A floor robot follows walls with an infrared sensor behind its bumper. We need the window it looks through.

Measure from the floor under the robot's centre: x forward, z up. The bumper's right side has an upright slot-shaped opening, 20 wide and 29 high, cut straight through sideways and centred at x 43.5, z 49.5. The wall there is 2.2 thick; its outer face has a radius of 173.2 and leans 0.6°. The sensor is fixed to the chassis and the bumper moves towards it, so stay within 3 mm of the wall's inner face.

The window rides on the bumper and shares its knocks, up to 0.2 J, and rubs along skirting boards. It must pass infrared, hide the sensor and keep dust out. Quantity: 50,000 a year.

Infrared has to pass while the eye sees only a dark oval, so the window is moulded in smoked PC, which also survives the bumper's knocks.

It goes in from behind. A plug of 19.7 × 28.7 mm fills the opening with 0.15 mm of play all round. A flange 2.5 mm larger than the opening on every side lies against the wall's inner face and takes the adhesive, so a knock from outside pulls on that bond, spread over the whole rim.

Both layers follow the bumper's curve and are 1.2 mm thick, so the view passes through an even 2.4 mm. The flange stays well within the 3 mm allowed. The plug's face is sunk 1 mm below the skin, which keeps it off skirting boards. All edges run straight sideways, so the mould needs no slide.

The model, in FreeCAD:

```python
"""Side window."""

import math
import FreeCAD as App
import Part
from FreeCAD import Vector

TALL = 0.6  # degrees: on tall faces
WALL = 2.2
BODY_R = 173
SEAM_Z = 67
BUMPER_Z = 24
OVAL_X, OVAL_W, OVAL_H, OVAL_Z = 43.5, 20, 29, 49.5


def slope(angle):
    return math.tan(math.radians(angle))


def wall_r(z):
    """The body's outer radius at a height: it widens downward by the draft."""
    return BODY_R + (SEAM_Z - z) * slope(TALL)


def oval_shape(start, end, grow=0):
    """An upright slot, extruded along -y from start to end."""
    r = OVAL_W / 2 + grow
    straight = (OVAL_H - OVAL_W) / 2

    def point(x, z):
        return Vector(OVAL_X + x, -start, OVAL_Z + z)

    wire = Part.Wire([
        Part.Arc(point(-r, -straight), point(0, -straight - r), point(r, -straight)).toShape(),
        Part.LineSegment(point(r, -straight), point(r, straight)).toShape(),
        Part.Arc(point(r, straight), point(0, straight + r), point(-r, straight)).toShape(),
        Part.LineSegment(point(-r, straight), point(-r, -straight)).toShape(),
    ])
    return Part.Face(wire).extrude(Vector(0, start - end, 0))


def layer(outer, inner):
    """A skin between two depths under the bumper's face."""
    top = SEAM_Z + 2
    outside, inside = (
        Part.makeCone(wall_r(BUMPER_Z) - depth, wall_r(top) - depth, top - BUMPER_Z, Vector(0, 0, BUMPER_Z))
        for depth in (outer, inner)
    )
    return outside.cut(inside)


window = oval_shape(150, 180, -0.15).common(layer(1, WALL))
flange = oval_shape(150, 180, 2.5).common(layer(WALL, WALL + 1.2))

result = window.fuse(flange).removeSplitter()
Part.show(result)
```
